Design the nut that turns a screw's rotation into the rod's travel in a small actuator. Datum: the floor of the socket in the rod's head; distances run to the rear.

- Screw: hardened, polished steel, trapezoidal, 3.2 mm across, 2.3 at the root, lead 0.7, right-hand, up to 1,540 rpm. Axial play at most 0.05.
- Rod: socket M5 x 0.5, 3.2 deep, its first 0.9 unthreaded; a 3.5 bore runs on forward.
- An acetal guide ring fills 3.2 to 6.2, has a hexagon hole of 5.1 across flats, and must neither turn nor slide on the nut.
- A rubber ring, 7 x 5.4 x 0.5, is bonded behind and meets a fixed face at 7.45.
- The screw's collar, 3.6 across, begins at 6.95; the rubber may be squeezed flat.
- The bore around is 7.2.
- Load 200 N either way, torque 52 mN m.

Bronze runs well on hardened steel, and wear decides the thread's length. The nut is 6.95 mm long and threaded over 6.4. With 3.1 mm² of contact a turn, 200 N makes 7 MPa. The groove is 0.04 wider than the screw's tooth, which is the axial play. We have no trapezoidal tap, so a micro boring bar cuts it.

The front carries the M5 x 0.5 thread behind a 4.3 nose that bottoms in the rod, so a push bypasses the fastening thread. Next comes a hexagon, 5.13 across flats, a light press in the guide ring. A flange 7.0 across shuts that ring in against the rod's head and gives the rubber its seat.

If the rubber is squeezed flat, the screw's collar comes 0.5 into the nut's rear, so I recess it 0.55 deep and 3.8 wide. The nose and the neck before the hexagon are the thinnest sections, 5.4 mm² each: 37 MPa at full load.

The part in CadQuery (millimetres):

```python
"""Drive nut. Threaded from end to end; its nose bottoms in the rod's head, and the recess clears the screw's collar with the damper squeezed flat."""

import math
import cadquery as cq

STROKE = 20
FIT = 0.04
PRESS = 0.03
EDGE = 0.1
ROD_WEB = 0.7
ROD_SOCKET_L = 3.2
CAP_X = 11
RETAINER_OUT = 0.9
RETAINER_LIP = 0.4
GLAND_L = 1
BUSH_L = 3.5
BUSH_X = CAP_X - RETAINER_OUT + RETAINER_LIP + GLAND_L
DAMPER_T = 0.5
ROD_HEAD_X = BUSH_X + BUSH_L + STROKE + DAMPER_T
NUT_X = ROD_HEAD_X + ROD_WEB
SLIDER_L = 3
NUT_THREAD_D, NUT_NECK_D, NUT_NECK_L, NUT_HEX = 5, 4.3, 0.8, 5.1
NUT_FLANGE_D, NUT_FLANGE_L, NUT_RECESS_D, NUT_RECESS_L = 7, 0.75, 3.8, 0.55
NUT_L = ROD_SOCKET_L + SLIDER_L + NUT_FLANGE_L
SCREW_D, SCREW_ROOT, LEAD, FLANK, THREAD_PLAY, BACKLASH = 3.2, 2.3, 0.7, 30, 0.2, 0.04
PITCH_D = SCREW_D - LEAD / 2
SCREW_X = 14.5


def half_section(*points):
    """The half section of a turned piece, as (diameter, z)."""
    return cq.Workplane("XZ").polyline([(d / 2, z) for d, z in points]).close()


def hexagon(flats):
    r = flats / 2 / math.cos(math.pi / 6)
    return [(r * math.cos(k * math.pi / 3), r * math.sin(k * math.pi / 3)) for k in range(6)]


def groove_width(width, depth):
    """The width of a thread's groove so much of diameter deeper than the pitch diameter."""
    return width - depth * math.tan(math.radians(FLANK / 2))


def thread_turn(floor_d, top_d, width):
    """One right-hand turn of a trapezoidal groove, with its middle at z = 0 on +X."""
    floor, top = groove_width(width, abs(floor_d - PITCH_D)) / 2, groove_width(width, -abs(top_d - PITCH_D)) / 2
    path = cq.Wire.makeHelix(LEAD, LEAD, PITCH_D / 2)
    return half_section((floor_d, -floor), (top_d, -top), (top_d, top), (floor_d, floor)).sweep(path, isFrenet=True)


NUT_GROOVE_AT = (SCREW_X + LEAD / 2 - NUT_X) % LEAD  # the nut's groove lies over the screw's tooth
NUT_BORE, NUT_ROOT, NUT_GROOVE_W = SCREW_ROOT + THREAD_PLAY, SCREW_D + THREAD_PLAY, LEAD / 2 + BACKLASH
NUT_HEX_D = 5.9  # over the hexagon's corners

# The shop has no trapezoidal tap, so a micro boring bar cuts the thread
d, hex_from, flange, floor = NUT_THREAD_D - FIT, ROD_SOCKET_L + NUT_NECK_L, NUT_L - NUT_FLANGE_L, NUT_L - NUT_RECESS_L
turn = thread_turn(NUT_ROOT, NUT_BORE - EDGE, NUT_GROOVE_W)
nut = half_section((NUT_BORE, 0), (NUT_NECK_D, 0), (NUT_NECK_D, NUT_NECK_L - (d - NUT_NECK_D) / 2), (d, NUT_NECK_L), (d, ROD_SOCKET_L),
                   (NUT_NECK_D, ROD_SOCKET_L), (NUT_NECK_D, hex_from), (d, hex_from), (NUT_HEX_D, hex_from + (NUT_HEX_D - d) / 2),
                   (NUT_HEX_D, flange), (NUT_FLANGE_D, flange), (NUT_FLANGE_D, NUT_L - EDGE), (NUT_FLANGE_D - 2 * EDGE, NUT_L),
                   (NUT_RECESS_D, NUT_L), (NUT_RECESS_D, floor), (NUT_BORE, floor)).revolve(360, (0, 0, 0), (0, 1, 0))
nut = nut.cut(cq.Workplane("XY").circle(NUT_FLANGE_D).polyline(hexagon(NUT_HEX + PRESS)).close().extrude(flange))
for k in range(-2, math.ceil(floor / LEAD)):
    nut = nut.cut(turn.translate((0, 0, NUT_GROOVE_AT + k * LEAD)))

result = nut
```
